The electronics bay on a robot's base plate needs a side wall that foam tapes can seal against. Measure from the robot's middle, and up from the plate. The plate's edge is at 128 mm and the motor drivers' feet reach out to 104. At 237 ahead and behind, steering pods open toward the wall; their rims end at 128.5 and press on tape 6.4 thick. Each pod sends three cables into the bay, the largest with a plug 13 mm square, 12 apart and 14 up. A 10 mm wide tape along the wall, from 34 to 44 up, and down its front end, from 293 to 303, meets the outer shell. Along a line about 113 from the middle the plate has M4 threads at -283, -180, 180 and 290, M4 threads for posts at ±76, an M4 shell screw from below at 133, and M5 through holes at -100, 0 and 100. The tapes press on the wall. The posts, which carry a rack of electronics, stand on the foot, and so do the heads of the M5 belly screws, from which the battery box hangs. 50 of this hand a year, in damp air.

A long flat face for the tapes and a foot to screw down make an angle: 2 mm aluminium 5052, laser cut, bent once and powder coated. It runs from -290 to 304 in one piece, so no joint interrupts the seal along the wall. At the plate the bend's outer radius of 4 mm falls back from the tapes, and the joint under the foot is open: the foot must be laid on flange sealant, with enough of it to fill that groove where the tapes end.

The outer face is at 124. That leaves 4.5 mm to the pods' rims and squeezes their 6.4 mm tape by about 30 percent. The wall is 47 high, which puts the upper tape wholly on metal with 3 mm to spare.

The foot turns inward and ends at 106, 2 mm short of the drivers. It has a clearance hole at every thread and screw of the row, so posts, shell and belly screws share the same strip. They clamp it flat on the plate, so their loads squeeze the sheet and don't bend it.

At each pod a window 48 × 14 with rounded corners lets the three cables in side by side. Its height just passes the 13 mm plug, and the metal round it stays free for the pod's tape. The largest cable twists in it whenever the wheel steers, and a bare laser-cut edge would wear through its insulation: the edges are rounded by 0.5 mm on both faces before coating.

The part in build123d (millimetres):

```python
"""Right liner. x runs forward and y to the left from the robot's middle; z runs up from the floor, and the plate's top is at 308."""

from build123d import *

HALF_BASE = 237
CLEAR = {3: 3.4, 4: 4.5, 5: 5.5, 6: 6.6}  # clearance holes, ISO 273
PLATE_Z = 298
PLATE_T = 10
PLATE_TOP = PLATE_Z + PLATE_T
SHEET_T, SHEET_R = 2, 2
BELLY_SCREWS = [(x, y) for x in (-100, 0, 100) for y in (-113, 113)]
LINER_X, LINER_Y, LINER_FOOT, LINER_TOP, LINER_WINDOW = (-290, 304), 124, 106, 355, (48, 316, 330)
LINER_SCREWS, FOOT_TOP = [(x, y) for x in (-283, -180, 180, 290) for y in (-113, 113)], PLATE_TOP + SHEET_T
RACK_POSTS = [(x, y) for x in (-76, 76) for y in (-112, 112)]
FLANK_LUG = (133, 113)
WINDOW_EDGE_R = 0.5  # on both faces, before coating: a cable twists in the window
TOP, SIDE, END = Plane.XY, Plane.XZ, Plane.YZ


def outline(corners, plane=TOP):
    """A face through corners (x, y), or (x, y, radius) where they are rounded."""
    with BuildSketch(plane) as sketch:
        Polygon(*[c[:2] for c in corners], align=None)
        for x, y, radius in (c for c in corners if len(c) > 2 and c[2]):
            fillet(sketch.vertices().sort_by_distance((x, y, 0))[0], radius)
    return sketch.sketch


def rectangle(x0, x1, y0, y1, radius=0):
    return [(x0, y0, radius), (x1, y0, radius), (x1, y1, radius), (x0, y1, radius)]


def both_sides(corners):
    """Corners on the +y side, from rear to front, with their mirror images."""
    return [(c[0], -c[1], *c[2:]) for c in corners] + corners[::-1]


def strip(line, thickness, radius):
    """The corners of a bent strip that lies to the left of a line; radius is the inside one."""
    points = [Vector(*p) for p in line]
    normals = [(b - a).normalized().rotate(Axis.Z, 90) for a, b in zip(points, points[1:])]
    near, far = [], []
    for point, before, after in zip(points, normals[:1] + normals, normals + normals[-1:]):
        other, turn = point + (before + after) * (thickness / (1 + before.dot(after))), before.cross(after).Z
        radii = (0, 0) if abs(turn) < 1e-6 else (radius + thickness, radius) if turn > 0 else (radius, radius + thickness)
        near.append((point.X, point.Y, radii[0]))
        far.append((other.X, other.Y, radii[1]))
    return near + far[::-1]


def prism(corners, start, end, plane=TOP, mode=Mode.ADD):
    return extrude(outline(corners, plane.offset(start)), amount=end - start, dir=plane.z_dir, mode=mode)


def pocket(corners, start, end, plane=TOP):
    prism(corners, start, end, plane, Mode.SUBTRACT)


def bosses(places, d, start, end, plane=TOP, mode=Mode.ADD):
    with Locations(*[plane.location * Pos(x, y, (start + end) / 2) for x, y in places]):
        Cylinder(d / 2, abs(end - start), mode=mode)


def holes(places, d, start, end, plane=TOP):
    bosses(places, d, start, end, plane, Mode.SUBTRACT)


side = -1

width, low, high = LINER_WINDOW
section = [(side * LINER_FOOT, PLATE_TOP), (side * LINER_Y, PLATE_TOP), (side * LINER_Y, LINER_TOP)]
with BuildPart() as liner:
    prism(strip(section[::side], SHEET_T, SHEET_R), *LINER_X, END)
    for x in (-HALF_BASE, HALF_BASE):
        pocket(rectangle(x - width / 2, x + width / 2, low, high, 4), -LINER_Y, LINER_Y, SIDE)
    window_edges = [edge for face in liner.faces().filter_by(SIDE) for wire in face.inner_wires() for edge in wire.edges()]
    fillet(window_edges, WINDOW_EDGE_R)
    holes([*LINER_SCREWS, *RACK_POSTS, *both_sides([FLANK_LUG])], CLEAR[4], PLATE_TOP, FOOT_TOP)
    holes(BELLY_SCREWS, CLEAR[5], PLATE_TOP, FOOT_TOP)

result = liner.part
```
